- Carries a pair of lift motors, one above the other, at the front end of a drone's boom.
- Datum: the upright motor axis, midway between the motors' dishes.
- Dishes: 80 mm across, with 1.2 mm rims that bear 23.75 mm above and below. Four hexagon posts, 5.5 mm across flats, draw them together on a 35 mm radius, at 60, 120, 240 and 300° from straight aft. The posts must not turn.
- Boom: carbon tube 44 × 42.5 mm, ending 45 mm aft, its axis through the datum and rising 1.2° toward the tail. Its end has a slot 6 mm wide and 8 deep on the underside.
- Two cable sockets, 16 × 6 × 12 mm, 16 mm ahead and 5 mm off centre (upper one left, lower one right), their faces 13.75 mm above and below.
- Load: 66 N up; 1.3 N m of twist if one motor stops.
- 60 a year, two per aircraft.

Strength isn't the issue: 66 N at 45 mm is 3 N m at the tube's end. What matters is that the motors stand upright on a sloping boom. Sintered PA12 builds that 1.2° in.

- The body is an upright drum, 62 mm across with a 1.6 mm wall, open at both ends so that cables and fingers reach the sockets.
- Rims 80 mm across and 2 mm thick carry the dishes. They overhang the drum and give a little as the posts are tightened.
- The posts stand outside the drum and pass through hexagonal holes in the rims, which keep them from turning with their screws.
- A 42.2 mm spigot reaches 45 mm into the boom and is bonded. A 5.7 mm key in the boom's slot sets the angle while the glue cures.
- Walled seats hold the two sockets.

CAD program (CadQuery, mm):

```python
"""Boom head."""

import math
import cadquery as cq

LEFT, RIGHT = -1, 1
SIDES = (LEFT, RIGHT)
BOND = 0.15  # glue line, and play a side in printed bores
BOOM_RISE = 1.2
BOOM_TUBE, BOOM_TUBE_SPAN = (44, 42.5), (261, 1680)  # one tube from the front rotors to the tail
BOOM_KEY = (6, 8)
FRONT_X, FRONT_GAP = 216, 47.5
DISH_D = 80
DISH_H = 15.5
POST_AF = 5.5
POST_CIRCLE = 35
POST_ANGLES = (60, 120, 240, 300)
HEAD_D, HEAD_SPIGOT, HEAD_WALL = 62, 45, 1.6
DRIVE_PLUG, DRIVE_SOCKET_H, DRIVE_PLUG_AT = (16, 6, 8), 12, (-16, -5, -DISH_H - 10)  # each controller's plug, under its dish


def polar(radius, angles):
    return [(radius * math.cos(math.radians(a)), radius * math.sin(math.radians(a))) for a in angles]


def post_holes(grow, high):
    across_corners = (POST_AF + 2 * grow) / math.cos(math.radians(30))
    return (
        cq.Workplane("XY")
        .pushPoints(polar(POST_CIRCLE, POST_ANGLES))
        .polygon(6, across_corners)
        .extrude(high, both=True)
    )


def drive_socket_place(gap, up):
    """From the middle between a station's dishes: the face on which a controller's plug sits."""
    x, y, z = DRIVE_PLUG_AT
    return x, up * y, up * (gap / 2 + DISH_H + z)


def drive_socket_way(gap, up, grow=BOND, below=DRIVE_SOCKET_H + 1, above=4):
    x, y, z = drive_socket_place(gap, up)
    return (
        cq.Workplane("XY", origin=(x, y, z - up * below))
        .rect(DRIVE_PLUG[0] + 2 * grow, DRIVE_PLUG[1] + 2 * grow)
        .extrude(up * (below + above))
    )


half, (key, deep) = FRONT_GAP / 2, BOOM_KEY
rise = math.radians(BOOM_RISE)
shoulder = (BOOM_TUBE_SPAN[0] - FRONT_X) / math.cos(rise)
spigot_d = BOOM_TUBE[1] - 2 * BOND
boom = cq.Workplane(cq.Plane(origin=(0, 0, 0), xDir=(0, 1, 0), normal=(math.cos(rise), 0, math.sin(rise))))

boom_key = (
    boom.workplane(offset=shoulder - 1)
    .circle(BOOM_TUBE[0] / 2)
    .extrude(deep + 0.5)
    .intersect(
        boom.workplane(offset=shoulder - 2)
        .center(0, -15)
        .rect(key - 2 * BOND, 30)
        .extrude(deep + 3)
    )
)

head = (
    cq.Workplane("XY")
    .circle(HEAD_D / 2)
    .extrude(half, both=True)
    .union(cq.Workplane("XY", origin=(0, 0, half - 2)).circle(DISH_D / 2).extrude(2))
    .union(cq.Workplane("XY", origin=(0, 0, -half)).circle(DISH_D / 2).extrude(2))
    .union(boom.circle(BOOM_TUBE[0] / 2).extrude(shoulder))
    .union(boom.circle(spigot_d / 2).extrude(shoulder + HEAD_SPIGOT))
    .union(boom_key)
    .cut(cq.Workplane("XY").circle(HEAD_D / 2 - HEAD_WALL).extrude(half, both=True))
    .cut(boom.circle(spigot_d / 2 - HEAD_WALL).extrude(shoulder + HEAD_SPIGOT + 1))
)

# seats of the sockets
for up in SIDES:
    for dx in (-4.2, 0):
        head = head.union(drive_socket_way(FRONT_GAP, up, 1.6, 5, -1).translate((dx, 0, 0)))
for up in SIDES:
    head = head.cut(drive_socket_way(FRONT_GAP, up))

result = head.cut(post_holes(BOND, FRONT_GAP))
```
